This part closes the exhaust side of a fan module, carries its two handles (150 N pull each) and stands 1 mm from the next module at 132 mm pitch. Heights are from its lower edge, x from its upright centreline, depths from its front. Four 120 mm fans with 52 mm hubs blow through it at heights 161, 282, 403 and 524 mm; no opening may pass a 4 mm rod. It takes captive screws (5.5 mm holes) at x ±57, heights 6.5 and 596.5; M4 handle screws at x ±48.5, heights 111.5 and 570; 2.5 mm lamp stems at x ±5.75 and ±17.25, height 30; and 4.2 mm standoffs at x ±24, height 40. It slips over a box 128.4 mm wide whose side walls start at depth 21, with M3 threads at depth 28, heights 61.5 to 541.5 in steps of 120. Handle brackets have M3 threads at depth 13, 7 mm above and below each handle screw. Conductive gaskets, 6 mm wide, must touch bare metal: one on the outside of the right flange and the next module's against the left one, both at depths 3 to 9, and two across the back of the face, at heights 16.5 and 586.5. Yearly need: 4,000.

Most of the work is in the holes, and 4,000 a year does not pay for a large die, so it is 1 mm galvanised steel, turret punched, bent and powder coated on the front only. The back and both flanges are masked, as paint there would insulate the gaskets from the zinc. The face is 131 × 603 mm. Each grille has nine rings of 2.4 mm square holes, from 29 to 58 mm radius. Every ring has six holes more than the one inside it, which keeps the pitch along each ring at 3.8 mm and the webs wider than the sheet is thick. That opens 37 cm² per fan and leaves the middle solid, where the hub blocks the air anyway.

Two flanges, 34 mm deep, overlap the box's walls by 13 mm with 0.3 mm of play a side. They stop short of the ends, at relief slots 1.5 mm wide, so that flat ears of about 14 mm remain for the captive screws. The side holes are 3.6 mm, countersunk to 5 mm, so that small-headed screws end flush and clear the next module.

CAD program (CadQuery, mm):

```python
"""Faceplate. Origin on the back of the face, at its lower edge; the front is z = T."""

import math

import cadquery as cq

T, BEND_R = 1, 1
BEND = T + BEND_R
EDGE_BREAK = 0.2  # vents are rolled in where the punch enters, outlines are brushed on both sides
FACE_W, FACE_H, FACE_R = 131, 603, 3
EAR = 15  # from each end to the bend relief
RELIEF_W, RELIEF_L = 1.5, 3
FLANGE = 34
VENT = 2.4  # square holes, their corners drawn sharp
GRILLE_IN, GRILLE_OUT, RING_COUNT, RING_FIRST, RING_MORE = 29, 58, 9, 48, 6
RINGS = [(GRILLE_IN + i * (GRILLE_OUT - GRILLE_IN) / (RING_COUNT - 1), RING_FIRST + i * RING_MORE) for i in range(RING_COUNT)]
FAN = 120
FAN_FIRST, FAN_PITCH = 161, 121
FAN_ZS = [FAN_FIRST + i * FAN_PITCH for i in range(4)]
M4_CLEAR = 4.5
CAPTIVE_X = 57
CAPTIVE_END = 6.5
CAPTIVE_HOLE = 5.5
CAPTIVES = [(x, z) for z in (CAPTIVE_END, FACE_H - CAPTIVE_END) for x in (-CAPTIVE_X, CAPTIVE_X)]
HANDLE_W = 97
PIVOT_ZS = (111.5, 570)
POSTS = [(x, z) for z in PIVOT_ZS for x in (-HANDLE_W / 2, HANDLE_W / 2)]
SINK_D = 5
SINK_HOLE = 3.6
BRACKET_SCREW_Y, BRACKET_SCREW_PITCH, WALL_SCREW_Y, WALL_SCREW_PITCH = 13, 14, 28, 120
BRACKET_SCREWS = [(BRACKET_SCREW_Y, z + i * BRACKET_SCREW_PITCH / 2) for z in PIVOT_ZS for i in (-1, 1)]
WALL_SCREWS = [(WALL_SCREW_Y, FACE_H / 2 + i * WALL_SCREW_PITCH) for i in range(-2, 3)]
LAMP_Z = 30
LAMP_PITCH = 11.5
LAMP_XS = [(i - 1.5) * LAMP_PITCH for i in range(4)]
PIPE_HOLE = 2.8
STANDOFF_D = 4.2
LAMP_BOARD_Z = 36
LAMP_HOLES = [(-24, 4), (24, 4)]


def wall(height, length):
    """A bend and its wall, length along y: it leaves the sheet (z = 0 to T) at x = 0 and rises."""
    s = math.sqrt(0.5)
    return (
        cq.Workplane("XZ")
        .moveTo(0, 0)
        .threePointArc((BEND * s, BEND - BEND * s), (BEND, BEND))
        .lineTo(BEND, height)
        .lineTo(BEND_R, height)
        .lineTo(BEND_R, BEND)
        .threePointArc((BEND_R * s, BEND - BEND_R * s), (0, T))
        .close()
        .extrude(length / 2, both=True)
    )


def cut_edges(sheet):
    """The edges of a sheet's cut faces, which are its narrow ones, but for those across its thickness."""
    cut = sheet.faces().filter(lambda face: 2 * face.Area() < T * face.outerWire().Length())
    return cut.edges().filter(lambda edge: abs(edge.Length() - T) > 1e-4)


def vent_punch(size):
    """The punch for one square hole, which also breaks the hole's edges at the front."""
    half, flare = size / 2, size / 2 + 2 * EDGE_BREAK
    profile = [(-half, -T), (half, -T), (half, T - EDGE_BREAK), (flare, T + EDGE_BREAK), (-flare, T + EDGE_BREAK), (-half, T - EDGE_BREAK)]
    across = cq.Workplane("XZ").polyline(profile).close().extrude(size, both=True)
    along = cq.Workplane("YZ").polyline(profile).close().extrude(size, both=True)
    return across.intersect(along).solids().val()


def with_grilles(sheet, diameter, size, places):
    """The sheet with a field of square holes at each fan, their edges broken at the front. One field is punched in a disc, which is then set in at each fan."""
    fans = cq.Workplane().pushPoints([(0, z) for z in FAN_ZS]).circle(diameter / 2).extrude(T)
    opened = sheet.cut(fans).solids()
    punch = vent_punch(size)
    punches = cq.Workplane().newObject([punch.copy().moved(place) for place in places])
    field = cq.Workplane().circle(diameter / 2).extrude(T).cut(punches, clean=False).solids().val()
    fields = cq.Workplane().newObject([field.copy().moved(cq.Location((0, z, 0))) for z in FAN_ZS])
    return opened.union(fields, clean=False, glue=True)


def face_holes():
    return [(CAPTIVE_HOLE, CAPTIVES), (M4_CLEAR, POSTS), (PIPE_HOLE, [(x, LAMP_Z) for x in LAMP_XS]),
            (STANDOFF_D, [(x, LAMP_BOARD_Z + y) for x, y in LAMP_HOLES])]


part = (
    cq.Workplane(origin=(0, FACE_H / 2, 0))
    .rect(FACE_W, FACE_H)
    .extrude(T)
    .edges("|Z")
    .fillet(FACE_R)
    .rarray(FACE_W, 1, 2, 1)
    .rect(2 * BEND, FACE_H - 2 * EAR)
    .cutBlind(T)
    .rarray(FACE_W, FACE_H - 2 * EAR, 2, 2)
    .slot2D(2 * RELIEF_L, RELIEF_W)
    .cutBlind(T)
)
flange = (
    wall(FLANGE, FACE_H - 2 * EAR - RELIEF_W)
    .rotate((0, 0, 0), (1, 0, 0), 180)
    .translate((FACE_W / 2 - BEND, FACE_H / 2, T))
)
part = part.union(flange).union(flange.mirror("YZ"))
part = cut_edges(part).chamfer(EDGE_BREAK)

for d, places in face_holes():
    part = part.cut(cq.Workplane().pushPoints(places).circle(d / 2).extrude(T))

for side in (-1, 1):
    outside = cq.Workplane(cq.Plane((side * FACE_W / 2, 0, T), (0, 1, 0), (side, 0, 0)))
    part = (
        part.copyWorkplane(outside)
        .pushPoints([(z, -side * y) for y, z in BRACKET_SCREWS + WALL_SCREWS])
        .cskHole(SINK_HOLE, SINK_D, 90, depth=2 * T)
    )

vents = [place for r, n in RINGS for place in cq.Workplane().polarArray(r, 90, 360, n).vals()]
result = with_grilles(part, FAN, VENT, vents)
```
